A tangent screw turns the wafer chuck of our probe station in theta. Please design the part that holds this screw in its drive block, free of play along its axis.

Measure from the block's front face, on the screw's axis. The block has a bore of 18 mm, 48 mm deep, and four M3 threads on a 24 mm circle. The screw's 8 mm journal runs in two oil-filled bronze bushes, 8 x 11 x 12 mm. Two thrust bearings, 8 x 16 x 5 mm, hold it: one behind its collar, whose rear face is 9 mm in front of the block, the other in front of a spacer that begins 41 mm behind the block's face.

A hand may press on the knob's end, 95.5 mm in front, with 150 N. The bushes bear 20 MPa. A sideways push on the chuck loads the screw along its axis with up to 520 N. The knob starts at 9.5 mm, and a plate lies 21.5 mm below the axis. It works in a clean room. We build 150 a year.

The screw needs two bushes in line and two thrust seats square to them, so this is a turned part. Spigot, rear seat and bore are cut in one chucking. Stainless 303 needs no coating that would alter the fits.

Collar and spacer stand 50 mm apart. Less two 5 mm bearings, that puts the seats 40 mm apart: one on the end of a 36 mm spigot, the other in a recess 5 mm deep. The recess is 16.5 mm wide and clears its bearing by 0.25 mm all round.

The long spigot carries the rear bush inside the block, so the bushes' centres lie 27 mm apart. The hand then puts 150 N x (98 + 27) / 27 = 694 N on the front one, or 7.2 MPa over 8 x 12 mm. End to end, 12 mm apart, it would be 1,375 N.

The flange is 32 mm across, which leaves 1 mm outside the screws' 6 mm counterbores. At 9 mm thick it stays 0.5 mm short of the knob.

The part in OpenSCAD (millimetres):

```openscad
// Theta flange. At either end it has a bush for the screw and the seat of a thrust bearing.

$fn = 96;

SLIP = 0.03;
LEAD_IN = 0.5;
THETA_BUSH = [8, 11, 12];  // ISO 2795; 150 N on the knob's end is 700 N on the front one, or 7 MPa of the 20 that it bears
THETA_BEARING = [8, 16, 5];  // thrust bearing F8-16M; the screw loads it with up to 520 N of its 5 kN
FLANGE_D = 32;
FLANGE_T = 9;
FLANGE_CIRCLE = 24;
SPIGOT_D = 18;
SPIGOT_L = 36;
THRUST_ROOM_D = 16.5;
THETA_SEATS = [-SPIGOT_L, FLANGE_T - THETA_BEARING[2]];
CLEARANCE = 3.4;  // M3
COUNTERBORE = 6;
CHAMFER = 0.3;
eps = 0.01;

spigot = (SPIGOT_D - SLIP) / 2;
bush = THETA_BUSH[1] / 2;

// Flange and spigot, with the bushes' seats and their lead-ins.
module body() {
    rotate_extrude()
        polygon([
            [bush + LEAD_IN, THETA_SEATS[0]],
            [spigot - CHAMFER, -SPIGOT_L],
            [spigot, CHAMFER - SPIGOT_L],
            [spigot, 0],
            [FLANGE_D / 2, 0],
            [FLANGE_D / 2, FLANGE_T - CHAMFER],
            [FLANGE_D / 2 - CHAMFER, FLANGE_T],
            [THRUST_ROOM_D / 2, FLANGE_T],
            [THRUST_ROOM_D / 2, THETA_SEATS[1]],
            [bush + LEAD_IN, THETA_SEATS[1]],
            [bush, THETA_SEATS[1] - LEAD_IN],
            [bush, THETA_SEATS[0] + LEAD_IN]
        ]);
}

// Clearance hole through the flange, counterbored by sink.
module clear(sink) {
    translate([0, 0, -eps])
        cylinder(d = CLEARANCE, h = FLANGE_T + 2 * eps);
    translate([0, 0, FLANGE_T - sink])
        cylinder(d = COUNTERBORE, h = sink + eps);
}

difference() {
    body();
    for (a = [45 : 90 : 315])
        rotate([0, 0, a])
            translate([FLANGE_CIRCLE / 2, 0, 0])
                clear(3);
}
```
